Needed: the part that holds a crossed roller bearing's outer ring in its housing, in a robot joint that sees a tilting moment of 762 N m. 500 a year. Zero is the bearing's rear face, plus is rearward.

- Bearing outer ring: 126 outside, 120 inside, pressed forward against a rib.
- Housing: 127 bore behind the bearing. A ledge at −0.15 has 24 scallops, 8.8 wide, centred on 131 from 7.5° at 15° and reaching 139.8 across.
- In each scallop an M2.5 thread, 6.6 deep, for a class 12.9 screw 10 long with a head 2.5 high, tightened to 0.9 N m.
- A flange 121 across turns inside, from 1 mm behind the bearing.
- A fixed gear rim begins at 9.5.
- Grease all round, indoors.

Everything this part does lies in one plane, so it is laser cut from 4 mm stainless 304 sheet, with no machining. Stainless also needs no coating on the cut edges.

The band is 122 inside, which clears the turning flange by 0.5 all round, and 126.4 outside, which drops into the 127 bore. That leaves only 2.2 mm of width, 2 of it over the bearing's ring. The screws therefore go through 24 ears, 8 wide, with 0.4 of room on each side in the scallops.

The ledge lies 0.15 below the ears, so each ear works as a strap clamp: it presses the bearing first, then its tip settles on the ledge. Under 762 N m the bearing pushes the worst ear with about 4 × 762 / (24 × 0.124) = 1020 N, and the ear's lever nearly doubles that at the screw, to 1.9 kN. At 0.9 N m and a friction of 0.12 each screw clamps with about 2 kN, so it holds that with little to spare. With 4 mm of thickness the screws still engage 5.85 mm, and their heads end at 6.5, clear of the gear rim.

The model, in build123d:

```python
"""Washer ring. Presses the roller bearing's outer ring against the gear housing's rib. Each ear is a strap clamp, whose tip settles on the ledge."""

from collections import namedtuple
from build123d import *

Pattern = namedtuple("Pattern", "circle count start")
Thread = namedtuple("Thread", "d pitch core clear")
M2_5 = Thread(2.5, 0.45, 2.05, 2.9)
RIB_D = 122
WASHER_D = 126.4
WASHER_T = 4
EAR_W = 8
EAR_ROOT_R = 0.5
WASHER_SCREWS = Pattern(131, 24, 7.5)
REARWARD = (Align.CENTER, Align.CENTER, Align.MIN)


def around(pattern):
    return PolarLocations(pattern.circle / 2, pattern.count, pattern.start)


def drill(pattern, d, z, depth, way=REARWARD):
    with Locations((0, 0, z)), around(pattern):
        Cylinder(d / 2, depth, align=way, mode=Mode.SUBTRACT)


def on_circle(sketch, d):
    """The corners that features make with a circle about the axis."""
    return [v for v in sketch.vertices() if abs(Vector(v).length - d / 2) < 1e-4 and abs(v.Y) > 1e-4]


def washer_outline():
    with BuildSketch() as outline:
        Circle(WASHER_D / 2)
        with around(WASHER_SCREWS):
            SlotCenterPoint((-EAR_W, 0), (0, 0), EAR_W)
        fillet(on_circle(outline, WASHER_D), EAR_ROOT_R)
    return outline.sketch


with BuildPart() as washer:
    with BuildSketch():
        add(washer_outline())
        Circle(RIB_D / 2, mode=Mode.SUBTRACT)
    extrude(amount=WASHER_T)
    drill(WASHER_SCREWS, M2_5.clear, 0, WASHER_T)

result = washer.part
```
